A scanning lidar, 70 mm in diameter and 46 mm high, sits on the sloping nose of a floor scrubber and needs a seat and a guard. The slope falls 35° to the front. Two 4.2 mm tapping screws come up through it from inside, 38 mm apart along the slope. From the lower screw, the lidar's base centre is 59.5 mm down the slope and 16 mm above it, and its axis leans 10° forward of upright. Two M3 screws, 40 mm apart, hold the lidar from below, and its cable leaves through the middle. A camera hood bulges from the slope under nearly the whole seat; along the lidar's axis it lies 10.7 mm below the base centre. The view straight back is hidden by the machine anyway. Boxes that slide off the lid behind must not strike the lidar. 300 are needed yearly.

Slope, leaning seat and hood make a shape with hardly a flat face, and 300 a year don't repay a mould. I print it in ASA, which is tough, standing on its foot, and paint it. The hollow over the hood rises at only 15° from the bed, so it needs supports.

A round pedestal of 64 mm carries the lidar, slightly smaller than its 70 mm body. Its foot is cut to the slope and the hood with a small gap. Behind it rises the fin, about 40 mm higher than the lidar, so a sliding box meets the fin first. It stands behind the lidar, where the view is hidden anyway, and narrows towards the top.

The lidar's niche has 0.5 mm of play all round. Above the lidar it closes at 45°, which prints without sagging.

The M3 screws sit in 7 mm wells under a 6 mm floor, with a 10 mm cable hole between them. Pilot holes of 3.2 mm take the tapping screws.

The part in CadQuery (millimetres):

```python
"""Lidar fin. The lidar's pedestal and the fin that guards it, standing on the nose's slope.

The part's origin is 15 mm down the slope from the lower tapping screw and 0.15 mm above the slope; y points down the slope, z square out of it.
The sizes of the nose, the lidar (TURRET) and the fin's outline are in the machine's axes: x right, y forward, z up; local brings them to the part's.
"""

import cadquery as cq

RIGHT = (1, 0, 0)
SIDES = (1, -1)
CLEAR = {3: 3.4, 4: 4.5, 5: 5.5, 6: 6.6, 8: 9}

FORMED = 3  # wall of the vacuum-formed shells
TURRET = cq.Plane((0, 745, 1128), RIGHT, (0, 0.17, 1))
TURRET_D, TURRET_H = 70, 46
FIN_LINE = [(600, 1150), (608, 1202), (698, 1222), (722, 1222), (724, 1166), (722, 1100), (640, 1100)]
FIN_EDGE = 5  # rounding of all the fin's edges
SPINE_FOOT = cq.Plane((0, 822, 1054), RIGHT, (0, 146, 208))
FIN_FOOT = cq.Plane(SPINE_FOOT.toWorldCoords((0, -150, 0.15)), RIGHT, (0, 146, 208))
FRAME_T = 3
PILOT = 3.2  # for 4.2 mm tapping screws

local = cq.Location(FIN_FOOT).inverse
seat, niche = cq.Workplane(TURRET), TURRET_D / 2 + 0.5

# the fin: a core that is smaller all round, grown by the radius of its edges
core = cq.Workplane("YZ").polyline(FIN_LINE).close().offset2D(-FIN_EDGE, "intersection").extrude(60, both=True)
for side in SIDES:
    flank = cq.Workplane(cq.Plane((side * 19, 700, 1221), normal=(side, 0.05, 0.28)))
    core = core.cut(flank.workplane(offset=-FIN_EDGE).rect(400, 400).extrude(100))
core = core.solids()
piece = core.shell(FIN_EDGE).union(core)

# the lidar's pedestal
piece = piece.union(seat.circle((TURRET_D - 6) / 2).extrude(-50))

# the upper camera's hood
hood = (
    cq.Workplane(cq.Plane((0, 811, 1066 + 27), RIGHT, (0, 0.36, 1)))
    .workplane(offset=0.14)
    .rect(400, 400)
    .extrude(-100)
)
piece = piece.cut(hood)

# room for the lidar
room = (
    cq.Workplane(cq.Plane(TURRET.origin, RIGHT, (0, -1, 0.17)))
    .polyline([(0, -0.1), (niche, -0.1), (niche, TURRET_H), (0, TURRET_H + niche)])
    .close()
    .revolve(360, (0, 0), (0, 1))
)
piece = piece.cut(room)

# the lidar's cable and its screws, with room for their heads from below
turret_screws = [(-20, 0), (20, 0)]
piece = (
    piece.cut(seat.circle(10 / 2).extrude(-50))
    .cut(seat.pushPoints(turret_screws).circle(CLEAR[3] / 2).extrude(-6))
    .cut(seat.workplane(offset=-6).pushPoints(turret_screws).circle(7 / 2).extrude(-40))
)

# the foot on the slope, with its tapping screws
piece = cq.Workplane(obj=piece.val().moved(local))
piece = piece.cut(cq.Workplane("XY").rect(600, 600).extrude(-200))
fin_screws = (
    cq.Workplane("XY")
    .pushPoints([(0, 150 - y) for y in (165, 203)])
    .circle(PILOT / 2)
    .extrude(19 - FORMED - FRAME_T - 0.15)
)
result = piece.cut(fin_screws)
```
